A folding table's top rests on a round bar in its leg frame. This catch hooks under the bar, so that the table can be lifted by its top.

Sizes: outward from the bar's axis, and down from the top's underside.
- Bar: 25 mm across, axis 21.1 down. It comes up from below and must push the catch aside by itself.
- Pivot: a 5 mm pin, 21 out and 70 down, in a slot 5 mm wide. The catch can turn by 22°, and must then clear the bar.
- A spring presses it towards the bar, 42 down, at 21 out: 7.5 N when shut and about 19.5 N when open.
- A block beside it slopes at 40°, from 25 out and 82 down to 116 out and 6 down. The catch may not stand out from this slope. A gap in the block, from 52 out, lets one finger pull the catch down with 20 N at most. The gap's roof, 15 down, stops the tail when the catch is shut.
- It holds up to 40 N, the weight of the legs.
- Rain; no coating. 3,000 a year.

A pull on the bar must never open the catch. So its head is an arc of 40 mm radius about the pivot: the bar's push goes straight through the pin and has no lever. The bar is 0.7 mm clear of the arc when seated.

The head reaches 33° round, just past the bar's axis. Turned by 22°, it draws back to about 13 mm out, clear of the bar. Below the nose the edge slants back towards the pivot, and a rising bar pushes it aside.

The tail follows the block's 40° slope, flush with it, and is about 9 mm wide. A finger pulls it some 50 mm from the pivot, where the open spring asks for 19.5 × 28 / 50 = 11 N.

It is laser cut from 4 mm stainless sheet, which leaves 1 mm of play in the slot and needs no coating. A flat outline suits the laser, and 3,000 a year don't call for a press tool. Corners have a 1.5 mm radius, and tumbling takes off the burr where the finger pulls. The hole is 5.3 mm, to turn freely.

CAD program (CadQuery, mm):

```python
"""Catch. A pawl; x runs outward from the bar's axis, y up from the top's underside. The bar pushes its nose aside; its head is an arc about the pivot, so no pull opens it."""

from math import cos, radians, sin, tan
import cadquery as cq

STOP_L = 116
RAMP = 40
FOOT_H = 15
TOE_H = 6
CATCH_Y = 21
CATCH_DROP = 70
CATCH_T = 4
CATCH_HOLE = 5.3
CATCH_R = 40
NOSE_ANGLE = 33
BOSS = 8
TAIL_W = 14
CORNER_R = 1.5


def on_ramp(drop, inset=0):
    """The point of the stop block's ramp at this height, or one that lies by inset nearer to the bar."""
    return STOP_L - (drop - TOE_H) / tan(radians(RAMP)) - inset, -drop


def on_head(angle):
    """The point of the head's arc at this angle from its top."""
    return CATCH_Y - CATCH_R * sin(radians(angle)), -CATCH_DROP + CATCH_R * cos(radians(angle))


neck, heel = CATCH_DROP - BOSS, CATCH_DROP + BOSS
catch = (
    cq.Workplane("XY")
    .moveTo(*on_head(0))
    .threePointArc(on_head(NOSE_ANGLE / 2), on_head(NOSE_ANGLE))
    .lineTo(CATCH_Y - BOSS, -neck)
    .lineTo(CATCH_Y - BOSS, -heel)
    .lineTo(*on_ramp(heel))
    .lineTo(*on_ramp(FOOT_H))
    .lineTo(*on_ramp(FOOT_H, TAIL_W))
    .lineTo(*on_ramp(neck, TAIL_W))
    .lineTo(CATCH_Y, -neck)
    .close()
    .extrude(CATCH_T)
    .edges("|Z")
    .fillet(CORNER_R)
    .faces(">Z")
    .workplane(origin=(CATCH_Y, -CATCH_DROP, 0))
    .hole(CATCH_HOLE)
)

result = catch
```
